Please design the foot on which the alternator end of a generator set's power unit stands. There is one on each side, between a rubber mount and the welded steel frame.

Measure from the mount's vertical axis:

- **Below:** the mount has a flat top 142 mm across and an M16 thread 30 mm deep. The bolt is 40 mm long and goes in from above.
- **Above:** two upright gussets of 10 mm mild steel stand square to the shaft. Their outer faces are 108 mm from the axis, one on each side. Their lower edges run from 140 mm inboard to 55 mm outboard, and will be cut to suit your part's thickness.

Each mount carries 1,120 kg, or 11 kN, with engine vibration on top. The frame is welded, so the bolt needs some sideways play to find its thread. Yearly need: 800.

The load comes up in the middle and leaves through two gussets, so the sole is a flat plate that bridges them. I cut it by plasma from 15 mm mild steel, which welds to the gussets, and drill the hole.

The clear span is 196 mm. Even if the whole 11 kN acted at the bolt, the moment would be 11,000 × 0.196 / 4 = 540 N m. Across the 200 mm width, less the hole, that is about 79 MPa.

The plate is 222 × 200 mm. It stands out 3 mm beyond each gusset and 5 mm beyond their outboard ends, which leaves a ledge for welding. The 3 mm ledges take only a 3 mm fillet, too light by itself for 10 mm gussets, so the welds that carry the load are 5 mm fillets along the gussets' inner faces. The inboard edge is flush with the gussets.

The 18 mm hole gives the M16 bolt 1 mm of play each way. With 15 mm of plate under its head, 25 mm of the bolt is left for the mount's thread.

The part in build123d (millimetres):

```python
"""Foot sole. About its bolt hole; +y points outward."""

import math
from build123d import *

X, Y, Z = Vector(1, 0, 0), Vector(0, 1, 0), Vector(0, 0, 1)
CUT = Mode.SUBTRACT
MOUNT_Y = 330
GUSSET_X = (174, 380)
GUSSET_T = 10
SOLE_T = 15
SOLE_Y = (190, 385)
SOLE_HOLE = 18
AXES = {"X": X, "Y": Y, "Z": Z}


def spot(axis, u, v, along):
    """A point from its place along an axis and the two other coordinates, in the order x, y, z."""
    return Vector(*{"X": (along, u, v), "Y": (u, along, v), "Z": (u, v, along)}[axis])


def bent_line(points, radii, closed=False):
    """Straights through the points, with an arc of the given radius in each corner."""
    points, corners, edges = [Vector(p) for p in points], [], []
    for k, (p, r) in enumerate(zip(points, radii)):
        if r and (closed or 0 < k < len(points) - 1):
            a, b = (points[k - 1] - p).normalized(), (points[(k + 1) % len(points)] - p).normalized()
            half = math.acos(a.dot(b)) / 2
            corners.append((p + a * (r / math.tan(half)), p + (a + b).normalized() * (r / math.sin(half) - r), p + b * (r / math.tan(half))))
        else:
            corners.append((p,))
    for corner, following in zip(corners, corners[1:] + [corners[0] if closed else None]):
        if len(corner) == 3:
            edges.append(Edge.make_three_point_arc(*corner))
        if following and (following[0] - corner[-1]).length > 1e-6:
            edges.append(Edge.make_line(corner[-1], following[0]))
    return Wire(edges)


def sketch(axis, outline, along):
    """A face square to the axis; each corner is (u, v) or (u, v, radius)."""
    return Face(bent_line([spot(axis, *c[:2], along) for c in outline], [c[2] if len(c) > 2 else 0 for c in outline], True))


def oblong(u0, u1, v0, v1, r=0):
    return [(u0, v0, r), (u1, v0, r), (u1, v1, r), (u0, v1, r)]


def prisms(axis, outlines, start, end, mode=Mode.ADD):
    extrude([sketch(axis, o, min(start, end)) for o in outlines], abs(end - start), AXES[axis], mode=mode)


def prism(axis, outline, start, end, mode=Mode.ADD):
    prisms(axis, [outline], start, end, mode)


def rounds(axis, places, d, start, end, mode=Mode.ADD):
    """Round bosses of diameter d along an axis."""
    faces = [Face(Wire.make_circle(d / 2, Plane(spot(axis, *p, min(start, end)), z_dir=AXES[axis]))) for p in places]
    extrude(faces, abs(end - start), AXES[axis], mode=mode)


def holes(axis, places, d, start, end):
    rounds(axis, places, d, start, end, CUT)


CENTRE = [(0, 0)]

half = (GUSSET_X[1] + GUSSET_T - GUSSET_X[0]) / 2 + 3
with BuildPart() as sole:
    prism("Z", oblong(-half, half, SOLE_Y[0] - MOUNT_Y, SOLE_Y[1] - MOUNT_Y + 5, 5), 0, SOLE_T)
    holes("Z", CENTRE, SOLE_HOLE, 0, SOLE_T)

result = sole.part
```
